The cover closes the rod end of a small air cylinder, carries the rod's bush and wiper, and is the front stop.

Datum: the shoulder at the foot of the housing's 22 H7 seat, with a 20.8 mm bore behind it. Forward from there:

- a 2 mm vent opens into the seat at 2.5 mm, on one side only;
- a 22 x 1 circlip starts at 7.1 mm and needs some slack to be seated.

The cover can turn in its seat. Air behind it must always reach the vent, but dust must not pass round it from the front.

Bought parts: flanged bush 10 x 12 x 4, flange 18 x 1, pressed in from behind; wiper for a 14 x 2 groove, lip outward. A spring pushes on the flange with 11 to 17 N. A 19 mm buffer ring strikes the rear face with 1.2 kN.

It must come out by hand for new seals. Quantity: 8,000 a year.

Length is the tight point: 4 mm of bush, 0.1 mm of gap, a 2 mm wiper groove and a 0.8 mm wall make 6.9 mm. That leaves 0.2 mm to the shoulder for seating the circlip.

The cover is turned from 6061-T6, with both lands and the bush seat in one chucking so that they run true. It is anodised clear of the fits.

Both lands are 21.96 mm, so it slides out and the bush keeps its bore. The spring holds it against the circlip. The bush's flange lies flush in an 18.2 mm recess, so the buffer meets one flat face.

A ring groove, 20 mm across and 1.5 mm wide, lies under the vent at any angle. Two flats, 20 mm apart, lead air to it from behind. Ahead of it, 3.45 mm of greased land closes the way to dust.

CAD program (build123d, mm):

```python
"""Front cover: z = 0 is its rear face, 0.2 mm ahead of the housing's shoulder, and z runs forward. Places named _X count from the housing's back face, with that shoulder at 27."""

import math
from build123d import *

STROKE = 5
STROKE_OVER = 0.2  # the stroke holds within +1 / 0
TRAVEL = STROKE + STROKE_OVER
LENGTH = 37
VENT_X = 29.5
FLOOR_X = 4.8  # floor of the blind bore
PAD_SEAT_DEPTH = 1.8
SEAT_D = 22  # seat of the front cover; the vent opens into it, so the seal's lip touches no cross hole
GROOVE_WIDTH = 1.1
GROOVE_EDGE = 1.8
GUIDE_WIDTH = 3
SEAL_GROOVE = 3
MAGNET_T = 2.5
BUFFER_T = 3
REAR_LAND, GUIDE_LAND, SEAL_LAND, FRONT_LAND = 1, 0.8, 1, 1.5
RING_PLAY = 0.1  # of guide ring and magnet along their grooves
GUIDE_Z = REAR_LAND
SEAL_Z = GUIDE_Z + GUIDE_WIDTH + RING_PLAY + GUIDE_LAND
MAGNET_Z = SEAL_Z + SEAL_GROOVE + SEAL_LAND
PISTON_LENGTH = MAGNET_Z + MAGNET_T + RING_PLAY + FRONT_LAND
BUSH_OD = 12
BUSH_FLANGE_T = 1
WIPER_OD = 14
WIPER_GROOVE = 2
COVER_PLAY = 0.04  # it slides into its seat, so that the bush keeps its bore
COVER_D = SEAT_D - COVER_PLAY
COVER_CHAMFER, COVER_LEAD_IN, COVER_LEAD_IN_ANGLE = 0.3, 0.4, 20
FLANGE_SEAT_D = 18.2  # the bush's flange lies flush
WIPER_WALL = 0.8  # closes the wiper's groove at the outer face
BREATHER_D, BREATHER_WIDTH = 20, 1.5  # a ring groove under the vent, and two flats as deep that lead to it from the spring chamber
PAD_X = FLOOR_X - PAD_SEAT_DEPTH
PISTON_X = PAD_X + BUFFER_T
COVER_X = PISTON_X + PISTON_LENGTH + BUFFER_T + TRAVEL
CLIP_X = LENGTH - GROOVE_EDGE - GROOVE_WIDTH
COVER_LENGTH = CLIP_X - COVER_X
BREATHER_Z = VENT_X - BREATHER_WIDTH / 2 - COVER_X
LAND_Z = BREATHER_Z + BREATHER_WIDTH
WIPER_Z = COVER_LENGTH - WIPER_WALL - WIPER_GROOVE
UP = (Align.CENTER, Align.CENTER, Align.MIN)
DOWN = (Align.CENTER, Align.CENTER, Align.MAX)


def tan(degrees):
    return math.tan(math.radians(degrees))


def rim(part, z, d):
    """The round edge of diameter d at height z."""
    return [e for e in part.edges().filter_by(GeomType.CIRCLE) if abs(e.arc_center.Z - z) < 1e-4 and abs(2 * e.radius - d) < 1e-4]


with BuildPart() as cover:
    Cylinder(BREATHER_D / 2, COVER_LENGTH, align=UP)
    Cylinder(COVER_D / 2, BREATHER_Z, align=UP)
    with Locations((0, 0, LAND_Z)):
        Cone(COVER_D / 2 - COVER_LEAD_IN * tan(COVER_LEAD_IN_ANGLE), COVER_D / 2, COVER_LEAD_IN, align=UP)
    with Locations((0, 0, COVER_LENGTH)):
        Cylinder(COVER_D / 2, COVER_LENGTH - LAND_Z - COVER_LEAD_IN, align=DOWN)
    with Locations(Plane.XY.reverse()):
        CounterBoreHole(BUSH_OD / 2, FLANGE_SEAT_D / 2, BUSH_FLANGE_T)
    with Locations((0, 0, WIPER_Z)):  # the wiper's groove
        Cylinder(WIPER_OD / 2, WIPER_GROOVE, align=UP, mode=Mode.SUBTRACT)
    chamfer(rim(cover, 0, COVER_D) + rim(cover, BUSH_FLANGE_T, BUSH_OD) + rim(cover, COVER_LENGTH, BUSH_OD), COVER_CHAMFER)
    with GridLocations(0, BREATHER_D + SEAT_D, 1, 2):  # breather flats
        Box(SEAT_D, SEAT_D, BREATHER_Z, align=UP, mode=Mode.SUBTRACT)

result = cover.part
```
